Background: a robot's forearm is a fixed link between elbow and wrist, with drive shafts turning inside. Datum: the elbow's mounting face, x forward along the shaft axis; mm.

Requirements:
- Elbow: bore 162, 8 deep; ten M10 threads on a 186 circle, screwed from the forearm's side.
- Shaft bearing, 80 outside and 16 wide, from x = -6 to 10, held from behind.
- The outer shaft is 55 across.
- Shaft seal, 85 outside and 10 wide, its front at x = 479; grease fills the space ahead of it. It runs on the wrist reducer's input sleeve, which is 65 across and reaches back over the shaft to x = 463.
- Wrist reducer: face x = 535, pilot 150, twelve M6 on 170.
- Upright 14 rod at x = 18, its foot 108 above the axis.
- Junction box: side face 68 off the axis, x = 71, two M6 44 apart.
- Customers' equipment: M6 pairs on top at x = 160 and 330.
- Bending 1,200 N m at x = 55, doubled in hard acceleration.
- Low mass; 1,500 a year.

The forearm hangs far out on the robot, so mass decides. I sand cast it in aluminium A356 round a single core, which gives the hollow, the flanges and the equipment bosses in one piece.

The tube is 110 mm outside and 94 mm inside. Its section modulus is 61,000 mm³, so 1,200 N m gives 20 MPa and hard acceleration 39 MPa, low enough for cast aluminium under repeated load. The 55 mm shaft has ample room.

At the rear a 20 mm flange takes the ten screws, each with a milled seat for its head, and a 6 mm spigot centres the tube in the elbow. The bearing seat is bored into the spigot's end, with three M6 holes for its retainers. At the front the tube opens into a bell of 192 mm for the reducer. A cast wall behind it carries the seal and closes the grease space, which has a port in the side.

A small lug near the rear holds the casting for milling.

CAD program (FreeCAD, mm):

```python
"""Forearm. x runs forward along the shaft axis and z up. The elbow's mounting face, the brief's x = 0, lies at x = 265 here. J4 is the wrist reducer's joint."""

import math
import FreeCAD as App
import Part
from FreeCAD import Vector

X, Y, Z = Vector(1, 0, 0), Vector(0, 1, 0), Vector(0, 0, 1)


def evenly(count, start=0):
    return tuple(start + 360 * k / count for k in range(count))


def ring(place, pcd, angles):
    return [place * App.Placement(Vector(), App.Rotation(Z, a)) * App.Placement(Vector(pcd / 2, 0, 0), App.Rotation()) for a in angles]


def facing(way, x=0, y=0, z=0):
    """A place whose z points that way."""
    turns = {"+X": App.Rotation(Y, 90) * App.Rotation(Z, 90), "-X": App.Rotation(Y, -90) * App.Rotation(Z, 90),
             "+Y": App.Rotation(X, -90), "-Y": App.Rotation(X, 90), "+Z": App.Rotation()}
    return App.Placement(Vector(x, y, z), turns[way])


def pair(place, span):
    return [place * App.Placement(Vector(0, s * span / 2, 0), App.Rotation()) for s in (-1, 1)]


def oblong(length, width, radius, x=0, y=0):
    return [(x + a * length / 2, y + b * width / 2, radius) for a, b in ((1, 1), (-1, 1), (-1, -1), (1, -1))]


STOCK, DRAFT, LEAD = 2.5, 1.5, 0.6  # machining stock, draft in degrees, lead-in chamfer
SLIP = 0.04
RING_FIT = 0.01
TAP_DRILL = {4: 3.3, 5: 4.2, 6: 5, 8: 6.8, 10: 8.5, 12: 10.2, 16: 14, 20: 17.5, 25: 23.5}
CLEAR = {4: 4.5, 5: 5.5, 6: 6.6, 8: 9, 10: 11, 12: 13.5, 16: 17.5, 20: 24}
BEARINGS = {"6010": (50, 80, 16)}
HOUSINGS = {number: sizes[1] + RING_FIT for number, sizes in BEARINGS.items()}
SEALS = {"J4 shaft seal": (65, 85, 10)}
TOOLING_D = 9  # the castings are held for machining by holes of this size
RV4_PCD, RV4_ANGLES, RV4_PILOT, RV4_PILOT_H = 170, evenly(12, 15), 150, 10
NOSE_END = 265
NOSE_R = 104
NOSE_BORE = 162
NOSE_PCD = 186
FOREARM_END, FOREARM_FLANGE, FOREARM_SPIGOT, TUBE_R, BELL_R = 800, 20, 6, 55, 96
AT_RV4 = facing("+X", FOREARM_END)
FOREARM_START = NOSE_END - FOREARM_SPIGOT
FOREARM_SKIN = [(0, FOREARM_START - STOCK), (NOSE_BORE / 2 + STOCK, FOREARM_START - STOCK), (NOSE_BORE / 2 + STOCK, NOSE_END - STOCK), (NOSE_R, NOSE_END - STOCK),
                (NOSE_R, 286, 3), (76, 289, 12), (TUBE_R, 318, 40), (TUBE_R, 706, 40), (BELL_R, 774, 20), (BELL_R, FOREARM_END + STOCK), (0, FOREARM_END + STOCK)]
J4_WALL = (728, 744)  # it carries the seal that closes the J4 reducer's grease bath
FOREARM_ROOM = [(0, 240), (32, 240), (32, 290, 5), (47, 312, 20), (47, 712, 20), (54, J4_WALL[0], 4), (36, J4_WALL[0], 2), (36, J4_WALL[1] + STOCK, 2), (64, J4_WALL[1] + STOCK, 4),
                (72, 762, 20), (72, 820), (0, 820)]
EQUIPMENT_BOSSES, BOSS_TOP, BOSS_L, BOSS_W = (425, 595), 66, 40, 44
ROD_X, ROD_BOSS_TOP, ROD_D, ROD_SUNK = 283, 134, 14, 26
JUNCTION_AT = facing("-Y", 336, -68, 0)
JUNCTION_SPAN = 44
NOSE_SCREWS, SCREW_SEAT = ring(facing("+X", NOSE_END + FOREARM_FLANGE), NOSE_PCD, evenly(10)), (22, 37)
EYE_X, EYE_Z, EYE_W = 277, -118, 14  # a lug by which the casting is held on the mill


def outline(points):
    """A wire through corners (u, v) or (u, v, radius)."""
    corners, stretches = [Vector(p[0], p[1], 0) for p in points], []
    for k, p in enumerate(points):
        here = corners[k]
        if len(p) < 3:
            stretches.append((here, None, here))
            continue
        back, on = (corners[k - 1] - here).normalize(), (corners[(k + 1) % len(points)] - here).normalize()
        half = back.getAngle(on) / 2
        leg = p[2] / math.tan(half)
        stretches.append((here + back * leg, here + (back + on).normalize() * (p[2] / math.sin(half) - p[2]), here + on * leg))
    edges = []
    for (start, middle, end), (following, _, _) in zip(stretches, stretches[1:] + stretches[:1]):
        if middle is not None:
            edges.append(Part.Arc(start, middle, end).toShape())
        edges.append(Part.makeLine(end, following))
    return Part.Wire(edges)


def turned(profile, place):
    """A solid of revolution about the z of place, from (radius, z) corners."""
    face = Part.Face(outline(profile))
    face.rotate(Vector(), X, 90)
    return face.revolve(Vector(), Z, 360).transformed(place.toMatrix())


def pad(length, width, radius, x, z, start, end, edge):
    """An oblong in x and z, drawn with draft from y = start to y = end, its end edge rounded."""
    way = 1 if end < start else -1
    height = abs(end - start)
    inset = height * math.tan(math.radians(DRAFT))
    bottom = outline(oblong(length, width, radius, x, way * z))
    top = outline(oblong(length - 2 * inset, width - 2 * inset, radius - inset, x, way * z))
    top.translate(Vector(0, 0, height))
    solid = Part.makeLoft([bottom, top], True, True)
    solid = solid.makeFillet(edge, [e for e in solid.Edges if e.CenterOfMass.z > height - 0.01])
    return solid.transformed(facing("-Y" if way > 0 else "+Y", y=start).toMatrix())


def touches(edge, solid):
    middle = edge.valueAt((edge.FirstParameter + edge.LastParameter) / 2)
    return solid.distToShape(Part.Vertex(middle))[0] < 1e-3


def blend(casting, radius, *solids):
    """Adds solids to a casting, with a fillet where they meet it."""
    joined = casting.fuse(list(solids))
    seams = [e for e in joined.Edges if any(touches(e, s) for s in solids) and touches(e, casting)]
    return joined.makeFillet(radius, seams)


def land(place, size, height=12, corner=10):
    """A machined face: round (diameter,) or oblong (length, width), cleared to a height."""
    if len(size) == 1:
        solid = Part.makeCylinder(size[0] / 2, height)
    else:
        solid = Part.Face(outline(oblong(*size, corner))).extrude(Vector(0, 0, height))
    return [solid.transformed(place.toMatrix())]


def bore(place, steps):
    """A stepped bore with a lead-in: (diameter, depth) from the mouth."""
    r, tops = steps[0][0] / 2, [LEAD] + [depth for _, depth in steps]
    walls = [(d / 2, -z) for (d, depth), top in zip(steps, tops) for z in (top, depth)]
    return [turned([(0, 0.5), (r + LEAD + 0.5, 0.5), *walls, (0, -tops[-1])], place)]


def holes(places, d, depth, thread=0, point=140):
    """Like holes. Each place is a mouth, with z out of the metal. With a thread length, d is the thread. The point is the drill's."""
    r = (TAP_DRILL[d] if thread else d) / 2
    mouth = [(d / 2, 1), (d / 2, -thread), (r, -thread)] if thread else [(r, 1)]
    profile = [(0, 1), *mouth, (r, -depth), (0, -depth - r / math.tan(math.radians(point / 2)))]
    return [turned(profile, place) for place in places]


FOREARM_CUTS = {
    "rear face": land(facing("-X", FOREARM_START), (180,)),
    "shaft bearing": bore(facing("-X", FOREARM_START), [(HOUSINGS["6010"], BEARINGS["6010"][2]), (70, BEARINGS["6010"][2] + 10)]),
    **{f"screw seat {k + 1}": land(facing("+Y" if p.y > 0 else "-Y", p.x + SCREW_SEAT[0] / 2, p.y - math.copysign(9, p.y), p.z), SCREW_SEAT, 65)
       for k, p in enumerate(screw.Base for screw in NOSE_SCREWS)},
    "retainer screws": holes(ring(facing("-X", FOREARM_START), 100, evenly(3)), 6, 18, 15),
    "flange screws": holes(ring(facing("-X", NOSE_END), NOSE_PCD, evenly(10)), CLEAR[10], FOREARM_FLANGE + 4),
    "eye": holes([facing("-X", EYE_X - EYE_W / 2, 0, EYE_Z)], TOOLING_D, EYE_W + 1),
    "front face": land(AT_RV4, (210,)),
    "J4 pilot": bore(AT_RV4, [(RV4_PILOT, RV4_PILOT_H + 2)]),
    "wall": land(facing("+X", J4_WALL[1]), (100,), 4),
    "seal seat": bore(facing("+X", J4_WALL[1]), [SEALS["J4 shaft seal"][1:]]),
    "J4 case screws": holes(ring(AT_RV4, RV4_PCD, RV4_ANGLES), 6, 21, 17),
    "equipment holes": holes([facing("+Z", x, y, BOSS_TOP) for x in EQUIPMENT_BOSSES for y in (-11, 11)], 6, 13, 10),
    "rod seat": holes([facing("+Z", ROD_X, 0, ROD_BOSS_TOP)], ROD_D, ROD_SUNK, point=118),
    "rod set screw": holes([facing("+X", ROD_X + 16, 0, ROD_BOSS_TOP - 13)], 10, 33, 14),
    "junction box screws": holes(pair(JUNCTION_AT, JUNCTION_SPAN), 6, 16, 12),
    "grease port": holes([facing("-Y", 738, -76, 0) * App.Placement(Vector(), App.Rotation(Y, -31))], 12, 26, 22),
}


def forearm_skin():
    skin = turned(FOREARM_SKIN, facing("+X"))
    for plan, width, radius in (*[((BOSS_L, 30, 6, x, BOSS_TOP - 15), BOSS_W, 3) for x in EQUIPMENT_BOSSES],
                                ((EYE_W, 44, 4, EYE_X, EYE_Z + 11), 24, 2), ((32, 70, 6, ROD_X, ROD_BOSS_TOP - 35), 34, 2)):
        skin = blend(skin, radius, *[pad(*plan, 0, side * width / 2, 3) for side in (-1, 1)])
    return blend(skin, 6, pad(44, 66, 10, JUNCTION_AT.Base.x, 0, -20, JUNCTION_AT.Base.y, 3))


def forearm_room():
    return turned(FOREARM_ROOM, facing("+X"))


forearm = forearm_skin().cut(forearm_room())
r = NOSE_BORE / 2 - SLIP / 2
forearm = forearm.cut(turned([(r - LEAD - 4, FOREARM_START - 4), (120, FOREARM_START - 4), (120, NOSE_END), (r, NOSE_END), (r, FOREARM_START + LEAD)], facing("+X")))
for cutters in FOREARM_CUTS.values():
    forearm = forearm.cut(cutters)

result = forearm.removeSplitter()
Part.show(result)
```
